- Radio antenna of a toy quadcopter: 2.4 GHz band, 40 m in the open.
- Datum: underside of the circuit board, at the feed hole. The board is 1.0 mm thick, with a ground plane under the antenna.
- Two plated holes of 0.7 mm, 14.6 mm apart. The first is the feed; the second has a pad joined to nothing else.
- The canopy's inside is about 5 mm above the datum over the middle. From 1.3 mm inboard of each hole it slopes down, to about 4 mm over the hole.
- Two-bladed propellers at up to 45,000 rpm shake the board at 1,500 Hz.
- Hand soldering is scarce: two joints at most.
- 200,000 a year.

A quarter wave at 2.45 GHz is 300 / 2.45 / 4 = 31 mm, and no straight wire of that length fits under the canopy. I bend 0.5 mm copper wire into a bridge between the two holes. Its path is about 21 mm long, and the capacitance of the free pad at the far end makes up the rest. The match has to be trimmed on the first boards.

Height over the ground plane helps reach, so the span runs 3.3 mm above the board, close under the roof. Bends of 2.5 mm radius carry the corners under the canopy's slopes.

Soldering both ends also stops it from waving like a reed. I estimate its first resonance at three times the blades' 1,500 Hz, still to be tested. The ground plane costs some range, which the bench must confirm.

The model, in FreeCAD:

```python
"""Antenna. A bridge along +x, close under the canopy. It is fed at the origin, and its far leg is soldered into a pad on no net."""

import math

import FreeCAD as App
import Part
from FreeCAD import Vector

BOARD_T = 1.0
ANTENNA_SPAN = 14.6
ANTENNA_D, ANTENNA_RISE, ANTENNA_BEND_R = 0.5, 3.3, 2.5  # with the capacitance of its far pad, a quarter wave at 2.45 GHz

level = BOARD_T + ANTENNA_RISE
bend_z = level - ANTENNA_BEND_R
far_bend_x = ANTENNA_SPAN - ANTENNA_BEND_R
mid = ANTENNA_BEND_R * math.sqrt(0.5)

# Path: up, over and down, with a bend at each corner
p1 = Vector(0, 0, 0)
p2 = Vector(0, 0, bend_z)
p3 = Vector(ANTENNA_BEND_R, 0, level)
p4 = Vector(far_bend_x, 0, level)
p5 = Vector(ANTENNA_SPAN, 0, bend_z)
p6 = Vector(ANTENNA_SPAN, 0, 0)
path = Part.Wire([
    Part.LineSegment(p1, p2).toShape(),
    Part.Arc(p2, Vector(ANTENNA_BEND_R - mid, 0, bend_z + mid), p3).toShape(),
    Part.LineSegment(p3, p4).toShape(),
    Part.Arc(p4, Vector(far_bend_x + mid, 0, bend_z + mid), p5).toShape(),
    Part.LineSegment(p5, p6).toShape(),
])

profile = Part.Wire([Part.makeCircle(ANTENNA_D / 2)])
wire = path.makePipeShell([profile], True, False)

result = wire
Part.show(result)
```
